Vapour and splash must not creep out between the deck of our laboratory bath and the steel plate that carries its pump and heater. Design the piece that closes this joint.

Take the pump axis as datum, x to the right and y to the rear. The plate is 216 mm wide with 6 mm corners and runs from y = -86 to 109. The deck's opening is 178 mm wide with 35 mm corners. It ends at y = 88 and runs on forward past the plate, where a lid takes over. Four M4 screws at x = ±101, y = -75 and 87, pull the plate onto steel stop washers 10 mm across, which set the gap at 1.0 mm.

The liquid stands 25 mm below the deck, so there is no pressure. It is water, water-glycol or silicone oil at -25 to 150 °C. We build 3,000 baths a year.

The joint is 1.0 mm high and sees vapour rather than pressure, so I use closed-cell silicone sponge 1.5 mm thick. The stops squeeze it by a third, which takes up unevenness in the sheet. Silicone stays soft from -25 to 150 °C. Silicone oil can swell it, so that needs a test.

It is cut flat on a steel-rule die. The shape is a U, open at the front where the deck's opening runs on. Its land is 19 mm wide at the sides and 21 mm at the rear.

At each screw an 11 mm slot clears the 10 mm washer by 0.5 mm all round, so the stops bear metal to metal. The slots run out through the side edge, because a closed hole would leave a web of only 1.5 mm there. Inboard of the front pair 6.5 mm of sponge remains, so the seal is unbroken on the bath's side.

CAD program (build123d, mm):

```python
"""Gasket."""

from build123d import *

PLATE_T = 1.5
TANK_W = 168
TANK_L = 342
TANK_Y = 195
TANK_R = 30
MOUTH_R = 5
PUMP_Y = 283
GASKET_T = 1.5
PLATE_W, PLATE_FRONT, PLATE_REAR, PLATE_SCREW_X, PLATE_SCREW_Y = 216, -89, 109, 101, (-75, 87)
CUT, SIDES = Mode.SUBTRACT, (-1, 1)


def tank_outline(grow):
    return RectangleRounded(TANK_W + 2 * grow, TANK_L + 2 * grow, TANK_R + grow)


def plate_outline():
    front = PLATE_FRONT + 2 * PLATE_T
    with Locations((0, (front + PLATE_REAR) / 2)):
        RectangleRounded(PLATE_W, PLATE_REAR - front, 6)


with BuildPart() as gasket:
    with BuildSketch():
        plate_outline()
    extrude(amount=GASKET_T)
    with BuildSketch(), Locations((0, TANK_Y - PUMP_Y)):
        tank_outline(MOUTH_R)
    extrude(amount=GASKET_T, mode=CUT)
    with BuildSketch(), Locations([(s * PLATE_W / 2, y) for s in SIDES for y in PLATE_SCREW_Y]):  # the screws clamp through stop washers
        SlotCenterToCenter(PLATE_W - 2 * PLATE_SCREW_X, 11)
    extrude(amount=GASKET_T, mode=CUT)

result = gasket.part
```
